- The user pushes and pulls a scissor lattice with this part: 400 N, one hand, four fingers.
- Datum: the line across the tool through two 7 mm pins that join the part to the lattice's last links. Distances run rearward.
- The pins move from 12.1 to 28.9 mm apart as the tool closes. The part must stay square to the tool's axis.
- The links' stack is 13.7 mm thick over its rivet, and 15.1 mm over two shims, 14.5 mm across, on one of the pins. The links are 15 mm wide, and their rounded ends reach up to 21.2 mm.
- From there the links run forward and outward, at 24.7 to 84.8 degrees to the axis on each side.
- Four spare nosepieces are stowed here: M7 x 0.75, 10 mm hexagon heads, tails up to 12.5 mm.
- Room: 200 mm wide, 45 mm high over everything.
- Damp vans. 30,000 a year.

A comfortable grip, a pocket and four threaded seats in one light piece point to a die casting: A380, powder coated, with the slot and threads cut afterwards.

The pocket is 14 mm high at its floor, 23.5 mm behind the pins, so the link ends clear it by 2.3 mm. Its draft of 3 degrees opens it to 15.7 mm at the shims' rear edge, which leaves them 0.3 mm above and below. Its front and slanted sides are open for the swinging links.

One pin turns in a round hole. The other runs in a cross slot 7.2 mm wide and 25.6 mm long. The pin travels 16.8 mm in it, and 0.8 mm is spare at each end, so the slot's ends take no load. Its flanks keep the handle square.

Behind the pocket is a D-frame with four finger scallops at 24.5 mm. The grip is 22 mm thick and cored from both ends, which saves mass and keeps the walls even. The spares screw into the 9.5 mm side bars, heads outward, so only short tails stand beside the fingers.

The model, in FreeCAD:

```python
"""Handle."""

import FreeCAD as App
import Part
from FreeCAD import Vector
from math import acos, asin, atan2, cos, degrees, hypot, radians, sin, sqrt, tan

SHOULDER_D, PLAY = 7, 0.1  # the pins' diameter, and the gap all round them; the pivots are greased
PIVOT_HOLE = SHOULDER_D + 2 * PLAY
LINK_L = 165
LINK_W = 15
HANDLE_ARM = 14.5  # from the rear links' rivet to their handle bolts
POSE = 74.5  # angle of the links to the axis
OPEN = degrees(asin((LINK_W + SHOULDER_D) / 2 / HANDLE_ARM)) / 2  # each handle bolt against the edge of the other rear link
CLOSED = 90 - degrees(asin(2 * LINK_W / LINK_L)) / 2  # links edge to edge
DRAFT, POCKET_DRAFT, GRIP_DRAFT = 2, 3, 1.3
NOSE_THREAD = 7
BOX_FRONT, BOX_TIP, BOX_REAR, BOX_LIP_W, BOX_W, BOX_T = -7.5, 20.5, 27.5, 45, 129, 26
BOX_LIP_R, BOX_TIP_R, BOX_EDGE_R = 12, 3, 1.8
POCKET_END, POCKET_W, POCKET_H = 23.5, 117, 14
SLOT_SPARE = 0.8  # the slot runs on past the bolt's travel, so that its ends take no load
GRIP_BACK, GRIP_T, GRIP_CORNER_R, GRIP_EDGE_R = 84, 22, 10, 3.5
BAR_Y, BAR_W, BAR_ANGLE, SPARE_X = 63.5, 9.5, 17, (39, 56)
FINGERS, FINGER_PITCH, FINGER_R, FINGER_X, CREST_R, WINDOW_R = 4, 24.5, 15, 62.5, 6, 4
HOLLOW_X, HOLLOW_D, CORE_L = 73, 15, 90  # the grip is cored from both ends
TIP_HOLLOW_D, TIP_HOLLOW_AT, TIP_SKIN = 3.5, (29, 58), 7  # cored from below


def ray(length, angle):
    return Vector(length * cos(radians(angle)), length * sin(radians(angle)), 0)


def bar_edge(x):
    return BAR_Y - (x - BOX_REAR) * tan(radians(BAR_ANGLE))


PIVOT_Y = ray(HANDLE_ARM, POSE).y
SLOT_Y = [PIVOT_Y - 2 * ray(HANDLE_ARM, links).y for links in (OPEN, CLOSED)]
SLOT_AT, SLOT_RUN = sum(SLOT_Y) / 2, SLOT_Y[0] - SLOT_Y[1] + 2 * SLOT_SPARE
SPARE_SEATS = [
    (Vector(x, side * bar_edge(x), 0), ray(-1, side * (90 - BAR_ANGLE)))
    for side in (-1, 1)
    for x in SPARE_X
]


def both_sides(points):
    """Closed outline, symmetrical about the x axis."""
    return [*points, *[(x, -y, r) for x, y, r in reversed(points)]]


def corner_arcs(corners):
    """Arcs (x, y, radius) that round the corners (x, y, radius) of a convex polygon."""
    arcs = []
    for i, (x, y, r) in enumerate(corners):
        corner = Vector(x, y, 0)
        before = (Vector(*corners[i - 1][:2], 0) - corner).normalize()
        after = (Vector(*corners[(i + 1) % len(corners)][:2], 0) - corner).normalize()
        centre = corner + (before + after) * (r / before.cross(after).Length)
        arcs.append((centre.x, centre.y, r))
    return arcs


def outline(arcs, z, grow):
    """Counterclockwise wire of arcs and their common tangents; arcs of negative radius turn clockwise."""
    following = arcs[1:] + arcs[:1]
    normals = []
    for (x0, y0, r0), (x1, y1, r1) in zip(arcs, following):
        lean = acos(round((r0 - r1) / hypot(x1 - x0, y1 - y0), 9))
        normals.append(ray(1, degrees(atan2(y1 - y0, x1 - x0) - lean)))
    edges = []
    for i, ((x0, y0, r0), (x1, y1, r1)) in enumerate(zip(arcs, following)):
        first, last = normals[i - 1], normals[i]
        middle = (first + last).normalize()
        start, mid, end = [Vector(x0, y0, z) + n * (r0 + grow) for n in (first, middle, last)]
        edges.append(Part.Arc(start, mid, end).toShape())
        target = Vector(x1, y1, z) + last * (r1 + grow)
        if (target - end).Length > 1e-5:  # some arcs touch each other
            edges.append(Part.LineSegment(end, target).toShape())
    return Part.Wire(edges)


def drafted(arcs, height, draft):
    """Solid on z = 0 that narrows upwards, or widens if the draft is negative."""
    top = outline(arcs, height, -height * tan(radians(draft)))
    return Part.makeLoft([outline(arcs, 0, 0), top], True, True)


def round_rim(shape, z, radius):
    rim = [e for e in shape.Edges if all(abs(v.Z - z) < 1e-4 for v in e.Vertexes)]
    return shape.makeFillet(radius, rim)


def handle_casting():
    """The D-frame with its finger scallops, and the box for the rear links; the die parts on z = 0."""
    frame = corner_arcs(
        both_sides(
            [
                (GRIP_BACK, bar_edge(GRIP_BACK), GRIP_CORNER_R),
                (BOX_REAR - 2, bar_edge(BOX_REAR - 2), GRIP_EDGE_R + 1),
                (0, BOX_LIP_W / 2, GRIP_EDGE_R + 1),
            ]
        )
    )

    finger_y = [(i - (FINGERS - 1) / 2) * FINGER_PITCH for i in range(FINGERS)]
    finger_x = FINGER_X - FINGER_R
    crest_x = finger_x + sqrt((FINGER_R + CREST_R) ** 2 - (FINGER_PITCH / 2) ** 2)
    fingers = [(finger_x, y, FINGER_R) for y in finger_y]
    crests = [(crest_x, y + FINGER_PITCH / 2, -CREST_R) for y in finger_y[:-1]]
    scallops = sorted(fingers + crests, key=lambda arc: arc[1])

    # the last finger runs into the bar
    across = (bar_edge(finger_x) - finger_y[-1]) * cos(radians(BAR_ANGLE)) - BAR_W - CREST_R
    along = sqrt((FINGER_R - CREST_R) ** 2 - across**2)
    bar_end = Vector(finger_x, finger_y[-1], 0) + ray(across, 90 - BAR_ANGLE) + ray(along, -BAR_ANGLE)
    inside = [
        (x, bar_edge(x) - BAR_W / cos(radians(BAR_ANGLE)), r)
        for x, r in ((GRIP_BACK, 0), (BOX_REAR - 0.5, WINDOW_R))
    ]
    window_corner = corner_arcs(both_sides(inside))[1]
    window = scallops + both_sides([(bar_end.x, bar_end.y, CREST_R), window_corner])

    grip = drafted(frame, GRIP_T / 2, DRAFT).cut(drafted(window, GRIP_T / 2, -DRAFT))
    grip = round_rim(grip, GRIP_T / 2, GRIP_EDGE_R)

    box_outline = corner_arcs(
        both_sides(
            [
                (BOX_REAR, BOX_W / 2, BOX_TIP_R),
                (BOX_TIP, BOX_W / 2, BOX_TIP_R),
                (BOX_FRONT, BOX_LIP_W / 2, BOX_LIP_R),
            ]
        )
    )
    box = round_rim(drafted(box_outline, BOX_T / 2, DRAFT), BOX_T / 2, BOX_EDGE_R)

    half = grip.fuse(box).removeSplitter()
    return half.fuse(half.mirror(Vector(0, 0, 0), Vector(0, 0, 1))).removeSplitter()


def pocket_core():
    corners = both_sides([(POCKET_H / 2, POCKET_W / 2, 1.5), (-POCKET_H / 2, POCKET_W / 2, 1.5)])
    core = round_rim(drafted(corner_arcs(corners), CORE_L, -POCKET_DRAFT), 0, 1)
    return core.rotated(Vector(0, 0, 0), Vector(0, 1, 0), -90).translated(Vector(POCKET_END, 0, 0))


def grip_cores():
    tip = HOLLOW_D / 2 - bar_edge(HOLLOW_X) * tan(radians(GRIP_DRAFT))
    end = tip + CORE_L * tan(radians(GRIP_DRAFT))
    left, right = [
        Part.makeCone(tip, end, CORE_L, Vector(HOLLOW_X, 0, 0), Vector(0, side, 0)) for side in (-1, 1)
    ]
    return left.fuse(right)


def tip_cores():
    x, y = TIP_HOLLOW_AT
    end = TIP_HOLLOW_D / 2 + BOX_T * tan(radians(DRAFT))
    return [
        Part.makeCone(TIP_HOLLOW_D / 2, end, BOX_T, Vector(x, side * y, BOX_T / 2 - TIP_SKIN), Vector(0, 0, -1))
        for side in (1, -1)
    ]


def bolt_holes():
    r = PIVOT_HOLE / 2
    pivot = Part.makeCylinder(r, 2 * BOX_T, Vector(0, PIVOT_Y, -BOX_T))
    y0, y1 = SLOT_AT - SLOT_RUN / 2, SLOT_AT + SLOT_RUN / 2
    a, b, c, d, e, f = [
        Vector(x, y, -BOX_T) for x, y in ((r, y0), (r, y1), (0, y1 + r), (-r, y1), (-r, y0), (0, y0 - r))
    ]
    slot = Part.Wire(
        [
            Part.LineSegment(a, b).toShape(),
            Part.Arc(b, c, d).toShape(),
            Part.LineSegment(d, e).toShape(),
            Part.Arc(e, f, a).toShape(),
        ]
    )
    return [pivot, Part.Face(slot).extrude(Vector(0, 0, 2 * BOX_T))]


handle = handle_casting()
for core in [pocket_core(), grip_cores(), *tip_cores(), *bolt_holes()]:
    handle = handle.cut(core)
for seat, inward in SPARE_SEATS:
    handle = handle.cut(Part.makeCylinder(NOSE_THREAD / 2, BAR_W + 6, seat - inward, inward))

result = handle.removeSplitter()
Part.show(result)
```
